- Job: a floor inside a welding robot's hollow base. A 19 mm cable harness lies on it in a loop round the upright axis, and slides as the robot turns 170° each way.
- Datum: the base's mounting face and upright axis.
- Above: three bosses with M5 threads on a 280 mm circle, 120° apart, their faces 9 mm above the datum. The recess round them is 298 mm across.
- Below: the stand's top plate lies against the mounting face, with a 240 mm hole in its middle. Nothing may stick out past the mounting face. M5 socket heads are 5 mm high.
- Load: the harness, a kilogram or so, moving all day for years. Its wires must not chafe.
- Needed: 800 a year.

Height is what limits this part. The screws are on a 140 mm radius and the stand's hole ends at 120 mm, so their heads lie over solid plate and must fit in the 9 mm recess. A 2 mm sheet plus a 5 mm head takes 7 mm and leaves 2. A 4 mm sheet would leave nothing.

Two millimetres of DC01 carries a kilogram of cable easily. The disc is laser-cut to 296 mm, 1 mm clear of the recess all round, with three 5.5 mm holes whose edges stay 5 mm inside the rim. It has no other opening, so the loop never crosses an edge. A 25 µm PTFE coating lets the harness glide. Bare steel would rub the wires' insulation and could rust.

The part in FreeCAD (millimetres):

```python
"""Cable tray."""

import math
import FreeCAD as App
import Part
from FreeCAD import Vector


def polar(r, angle):
    return r * math.cos(math.radians(angle)), r * math.sin(math.radians(angle))


def ring(d, count, start=0):
    return [polar(d / 2, start + 360 * k / count) for k in range(count)]


SHEET = 2
TRAY_D, TRAY_BOLTS = 296, ring(280, 3)
TRAY_TOP = 9
BOLT_CLEARANCE = 5.5  # M5

bottom = TRAY_TOP - SHEET
tray = Part.makeCylinder(TRAY_D / 2, SHEET, Vector(0, 0, bottom))
holes = [Part.makeCylinder(BOLT_CLEARANCE / 2, SHEET, Vector(x, y, bottom)) for x, y in TRAY_BOLTS]

result = tray.cut(holes)
Part.show(result)
```
